- Carries a hose drum on a fixed 25 mm axle.
- Datum: the hub's ratchet end, on the axle's centre line.
- Two sealed ball bearings, 25 x 47 x 12 mm, one flush with each end; the ends are 47 mm apart.
- A ratchet closes one end and the drum's sheet discs the other. Both have 42 mm bores and cover the bearings' outer rings.
- Four M6 bolts on a 62 mm circle run through ratchet, hub and discs.
- A pawl swings right beside the ratchet end and comes within 41.5 mm of the centre line.
- Loads: 500 N across the axle, acting 65 mm from the datum, beyond the second bearing; 18 N m between ratchet and discs.
- Dry, but near oil mist. 2,000 a year.

The load hangs beyond the second bearing, so I put the bearings as far apart as the length allows, 35 mm between centres. The outer one then carries 500 x 59 / 35 = 840 N, well within what this size bears.

The hub is turned from 6061-T6 aluminium, which cuts fast and keeps the drum light; it needs no coating here.

Each seat is 46.98 mm across, a light press fit, and 12 mm deep, so ratchet and disc shut the bearings in without retaining rings. Between the seats the bore drops to 42 mm and forms both shoulders.

The outside is 78 mm, which passes 2.5 mm inside the pawl's reach. The 6.6 mm bolt holes keep 4.2 mm of metal toward the seats and 4.7 mm toward the outside. Chamfers of 0.5 mm lead the bearings in.

CAD program (OpenSCAD, mm):

```openscad
// Bearing hub.

$fn = 96;

M6_HOLE = 6.6;
HUB_D = 78;
HUB_L = 47;
HUB_BOLT_R = 31;
HUB_BORE = 42;
BEARING_D = 47;
BEARING_W = 12;
BEARING_FIT = 0.02;
eps = 0.01;

// A round piece from its half section (r, z).
module turned(outline) {
    rotate_extrude()
        polygon(outline);
}

function hub_outline() =
    let (
        r = HUB_D / 2,
        seat = (BEARING_D - BEARING_FIT) / 2,
        bore = HUB_BORE / 2,
        half = [
            [bore, BEARING_W], [seat, BEARING_W], [seat, 0.5],
            [seat + 0.5, 0], [r - 0.5, 0], [r, 0.5]
        ]
    )
    concat(half, [for (i = [len(half) - 1 : -1 : 0]) [half[i][0], HUB_L - half[i][1]]]);

difference() {
    turned(hub_outline());
    for (a = [45 : 90 : 315])
        rotate(a)
            translate([HUB_BOLT_R, 0, -eps])
                cylinder(d = M6_HOLE, h = HUB_L + 2 * eps);
}
```
